Five times in each robot arm, a rod's end turns on a ball bearing beside a flat lever. We need one pin for all five places: 2,000 a year.

- The lever has a 6 mm reamed hole and is 4 mm thick, in one place 3 mm.
- Next to it come a 1 mm shim ring, 8 mm across, and the bearing's inner ring, 6 mm bore. The stack of lever, shim and ring is 10 mm, in one place 11 mm.
- Lever, shim and inner ring must be drawn tightly together; the outer ring must stay free.
- Behind the 3 mm lever another plate passes, 1.5 mm away.
- The worst load is 610 N across the pin, at the bearing's middle, 4 mm from the lever's face.

The joint swings back and forth all day and must be undone with hand tools.

The pin has a head on one side and an M4 thread for a screw on the other, so the screw pulls the whole stack against the head. For that the pin must end short of the ring. At 9.5 mm under the head it is 0.5 mm short in the 10 mm stacks and 1.5 mm in the longest, and one length serves all five places.

The head has only 1.5 mm of room, so it is 1 mm thick and 8.5 mm across. Two flats 7 mm apart let a thin spanner hold it while the screw is tightened.

The thread goes right through and leaves a wall of 1 mm. At the lever's face, 610 N × 4 mm on a 6 mm tube with a 4 mm bore gives about 145 MPa, which 303 stainless carries. The shank is 5.99 mm, to slide into the reamed hole with hardly any play. Pins are turned and tapped from bar; the head is then faced and gets its flats.

CAD program (CadQuery, mm):

```python
"""Rod pin. Its head lies on the lever, and a screw in its M4 bore draws lever, shim and inner ring together."""

import cadquery as cq

LEAD = 0.3  # lead-in of seats, spigots and shaft ends
SLIP = 0.02  # half of this comes off the shank, which slides into a reamed hole
PIN_D = 6
PIN_L = 9.5
PIN_HEAD_D = 8.5
PIN_HEAD_T = 1
PIN_FLATS = 7
PIN_BORE = 4

shank_d = PIN_D - SLIP / 2
head_lead = min(LEAD, PIN_HEAD_T / 4)
shank_lead = min(LEAD, (shank_d - PIN_BORE) / 8)

# head with two flats
head = (
    cq.Workplane("XY")
    .circle(PIN_HEAD_D / 2)
    .extrude(PIN_HEAD_T)
    .faces("|Z")
    .edges()
    .chamfer(head_lead)
    .intersect(cq.Workplane("XY").box(PIN_FLATS, 10, 4 * PIN_HEAD_T))
)

# shank
shank = (
    cq.Workplane("XY")
    .workplane(offset=PIN_HEAD_T)
    .circle(shank_d / 2)
    .extrude(PIN_L)
    .faces(">Z")
    .edges()
    .chamfer(shank_lead)
)

result = head.union(shank).faces(">Z").workplane().hole(PIN_BORE)
```
